Please draw a holder for a proximity switch in the base of a lifting trolley. The switch is an M12 barrel, 45 mm long, standing upright and held by two nuts, 17 mm across flats. It looks up at a steel sleeve that rolls past above. Datum is the vertical inner face of a welded steel frame tube, 40 mm high: the switch's axis is 45 mm from that face. The sleeve's underside passes 8 mm above the tube's top. Along the tube the switching point must be adjustable by 10 mm either way, and height is set with the nuts. There is no working load, only the switch's 25 g, its lead and the odd knock. Wet surroundings. Four are needed a year.

A flat plate welded by its edge to the tube does the whole job. It lies level, so the switch stands upright through it with a nut above and one below.

The adjustment is a slot, 32 mm long and 12.5 mm wide, running along the tube. A 12 mm barrel can move 10 mm either way in it. The plate is 46 mm wide, which leaves 7 mm beyond each end of the slot and gives a 46 mm weld. It reaches 60 mm from the tube, 15 mm past the switch's axis, so the nuts seat on metal.

At 3 mm the plate is stiff enough against a knock, and it welds easily to the tube. It is mild steel, laser cut with its slot, and the two free corners are rounded to 6 mm for hands that reach in to set the switch. Against the wet it is painted together with the frame, after welding.

The part in FreeCAD (millimetres):

```python
"""Switch bracket. The origin is on the switch's axis at the middle of the slot, on the plate's underside; the tube's inner face is at x = 45, and y runs along the tube."""

import FreeCAD as App
import Part
from FreeCAD import Vector

T_CHANNEL = 3.04
RAIL_W = 25
BASE_X = 176
RAIL_IN = BASE_X - RAIL_W
SENSOR_X = 106
SENSOR_PLATE, SENSOR_SLOT = (60, 46), (32, 12.5)

x_min = RAIL_IN - SENSOR_X - SENSOR_PLATE[0]
plate = Part.makeBox(*SENSOR_PLATE, T_CHANNEL, Vector(x_min, -SENSOR_PLATE[1] / 2, 0))
corners = [
    e for e in plate.Edges
    if abs(e.CenterOfMass.x - x_min) < 1e-6 and abs(e.Length - T_CHANNEL) < 1e-6
]
plate = plate.makeFillet(6, corners)

r = SENSOR_SLOT[1] / 2
end = SENSOR_SLOT[0] / 2
y = end - r
slot = Part.Wire([
    Part.LineSegment(Vector(r, -y, 0), Vector(r, y, 0)).toShape(),
    Part.Arc(Vector(r, y, 0), Vector(0, end, 0), Vector(-r, y, 0)).toShape(),
    Part.LineSegment(Vector(-r, y, 0), Vector(-r, -y, 0)).toShape(),
    Part.Arc(Vector(-r, -y, 0), Vector(0, -end, 0), Vector(r, -y, 0)).toShape(),
])
plate = plate.cut(Part.Face(slot).extrude(Vector(0, 0, T_CHANNEL)))

result = plate
Part.show(result)
```
